Wanted: the gripping end of a prosthetic finger. The same part must fit all four fingers of the hand. Measure x from the fingertip back along the finger, z upward toward the nail.

- The finger's hard plastic core ends in a tongue, 7 × 3.4 mm with its corners rounded to 1.2 mm, centred on z = −2. It starts at x = 6 and thickens by 0.6° a side toward the hand.
- The core's visible body begins on a slanting line from x = 20.5, z = −9 on the palm side to x = 11, z = 5 on the nail side. The surfaces must run on smoothly; the finger is 15 mm wide there.
- Objects are pinched about 5 mm from the tip, with 16 N.
- The hand may also hang 4 kg on one fingertip.
- It must grip smooth, wet and greasy kitchen things.
- 1,600 pieces a year.

Grip on smooth things calls for a soft, thick surface, and kitchen grease points to NBR. The pad is compression-moulded round a steel pin that forms the hole for the tongue.

The rubber is solid: nearly 6 mm stands ahead of the tongue and about 4 mm under it near the pinch, so it can settle round an object. The tongue runs some 10 mm into the pad and keeps it from peeling or rolling off under a side load. The hole is 0.05 mm larger all round, for adhesive.

The slanting end puts rubber over 20 mm of the palm side, where things are held, and only 11 mm of the nail side.

The tip is blunt, still 12.6 mm wide at 3 mm from its end, so that two pads meet on a useful area. Nothing in the shape depends on the finger's length, so one mould serves all four.

The part in build123d (millimetres):

```python
"""Finger pad."""

from functools import cache
from math import cos, hypot, pi, radians, sin, sqrt, tan
from build123d import *

DRAFT_ANGLE = 0.6
DRAFT = tan(radians(DRAFT_ANGLE))
OUTER = [(0, -2.6, 2.6, -1.5, -0.5, 2.2, 2.2), (0.3, -3.8, 3.8, -2.5, 0.3, 2.4, 2.3), (1.2, -5.2, 5.2, -3.9, 1.1, 2.7, 2.6), (3, -6.3, 6.3, -5.5, 1.9, 3, 2.9),  # from the fingertip
         (7, -7.2, 7.2, -7.7, 3.3, 3.3, 3.2), (13, -7.5, 7.5, -9.2, 4.8, 3.5, 3.4), (21, -7.5, 7.5, -9.6, 6, 3.5, 3.4),
         (32, -7.5, 7.5, -9.6, 6.2, 3.5, 3.4), (50, -7.5, 7.5, -9.6, 6.2, 3.5, 3.4)]
BONE = (7, 3.4)
BONE_AT = (6, -2)
PAD_SEAM = ((20.5, -9), (11, 5))
GLUE_LINE = 0.05
Z = Vector(0, 0, 1)
CUT, KEEP = Mode.SUBTRACT, Mode.INTERSECT


def at(p, angle=0, y=0):
    """A place in the side view: p is (x, z), and the angle turns X toward Z."""
    return Pos(p[0], y, p[1]) * Rot(0, -angle, 0)


def section(x, y0, y1, z0, z1, above, below):
    halves = []
    for way, power in ((1, above), (-1, below)):
        points = []
        for k in range(13):
            c, s = cos(k * pi / 12), sin(k * pi / 12)
            r = way * (abs(c) ** power + abs(s) ** power) ** (-1 / power)
            points.append(Vector(x, (y0 + y1 + (y1 - y0) * r * c) / 2, (z0 + z1 + (z1 - z0) * r * s) / 2))
        rise = Z * (way * (z1 - z0) * pi / 24)
        halves.append(Edge.make_spline(points, [rise, -rise], parameters=list(range(13)), scale=False))
    return Wire(halves)


def round_end(row, depth, edge):
    """Rows that close a skin over depth beyond row: round in the side view, with that edge radius in plan (None: a dome)."""
    x, y0, y1, z0, z1, *full = row
    edge = (y1 - y0) / 2 if edge is None else edge
    rises = [cos(radians(a)) for a in (12, 24, 36, 48, 60, 72, 83)]
    return [(x + depth * sqrt(1 - f * f), y0 + edge * (1 - f), y1 - edge * (1 - f), z0 + (z1 - z0) * (1 - f) / 2, z1 - (z1 - z0) * (1 - f) / 2, *full) for f in rises]


def evenly(rows, count):
    """Rows at even steps, on curves through the given ones that never overshoot them."""
    steps = [hypot(b[0] - a[0], max(abs(v - u) for u, v in zip(a[1:5], b[1:5]))) for a, b in zip(rows, rows[1:])]
    rates = [[(v - u) / h for u, v in zip(a, b)] for a, b, h in zip(rows, rows[1:], steps)]
    slopes = [rates[0], *([2 * p * q / (p + q) if p * q > 0 else 0 for p, q in zip(a, b)] for a, b in zip(rates, rates[1:])), rates[-1]]
    out = []
    for i in range(count):
        s, k = i * sum(steps) / (count - 1), 0
        while k < len(steps) - 1 and s > steps[k]:
            s, k = s - steps[k], k + 1
        t, h = s / steps[k], steps[k]
        out.append([(1 + 2 * t) * (1 - t) ** 2 * a + t * (1 - t) ** 2 * h * p + t * t * (3 - 2 * t) * b + t * t * (t - 1) * h * q
                    for a, b, p, q in zip(rows[k], rows[k + 1], slopes[k], slopes[k + 1])])
    return out


def inset(rows, wall):
    """The rows of the room inside a wall."""
    out = []
    for k, row in enumerate(rows):
        a, b = rows[max(k - 1, 0)], rows[min(k + 1, len(rows) - 1)]
        out.append((row[0], *(row[i] - (-1) ** i * wall * hypot(1, (b[i] - a[i]) / (b[0] - a[0])) for i in range(1, 5)), *row[5:]))
    return out


def skin(rows, wall=0, start=None, end=None, count=28):
    """A smooth solid along X; start and end are (depth, edge radius) of round ends. With a wall: the room inside it."""
    rows = inset(rows, wall)
    front = round_end(rows[0], wall - start[0], start[1])[::-1] if start else []
    rear = round_end(rows[-1], end[0] - wall, end[1]) if end else []
    return Solid.make_loft([section(*row) for row in evenly(front + rows + rear, count)])


@cache
def outer_skin():
    return skin(OUTER, count=40)


def side(y=0):
    """The side view at y: its x and y are X and Z, and it extrudes toward -Y."""
    return Plane.XZ.offset(-y)


def across(x=0):
    """The cross section at x: its x and y are Y and Z, and it extrudes toward +X."""
    return Plane.YZ.offset(x)


def flat_core(profile, width, place):
    """Extrudes a side view to that width at place, and wider by the draft along the place's X."""
    extrude(profile, width, both=True)
    with BuildSketch(Plane(place)) as plan:
        area(*[(x, s * (width / 2 + DRAFT * x)) for x, s in ((-60, -1), (60, -1), (60, 1), (-60, 1))])
    extrude(plan.sketch, 60, both=True, mode=KEEP)


def area(*points, mode=Mode.ADD):
    """A polygon through points in either sense."""
    sense = sum(a[0] * b[1] - a[1] * b[0] for a, b in zip(points, points[1:] + points[:1]))
    Polygon(*(points if sense > 0 else points[::-1]), align=None, mode=mode)


def fingertip_side():
    """All that lies on the tip's side of the pad's seam."""
    (x0, z0), (x1, z1) = PAD_SEAM
    dx, dz = (x1 - x0) / 4, (z1 - z0) / 4
    with BuildPart() as zone:
        with BuildSketch(side()) as profile:
            area((x0 - dx, z0 - dz), (x1 + dx, z1 + dz), (-10, z1 + 2 * dz), (-10, z0 - 2 * dz))
        flat_core(profile.sketch, 20, at((0, 0), 180))
    return zone.part


def fingertip_bone(length, play=0):
    with BuildPart() as bone:
        with BuildSketch(across(BONE_AT[0] + length)):
            with Locations((0, BONE_AT[1])):
                grown = play + DRAFT * length
                RectangleRounded(BONE[0] + 2 * grown, BONE[1] + 2 * grown, 1.2 + grown)
        extrude(amount=-length - play, taper=DRAFT_ANGLE)
    return bone.part


with BuildPart() as pad:
    add(outer_skin())
    add(fingertip_side(), mode=KEEP)
    add(fingertip_bone(18, GLUE_LINE), mode=CUT)

result = pad.part
```
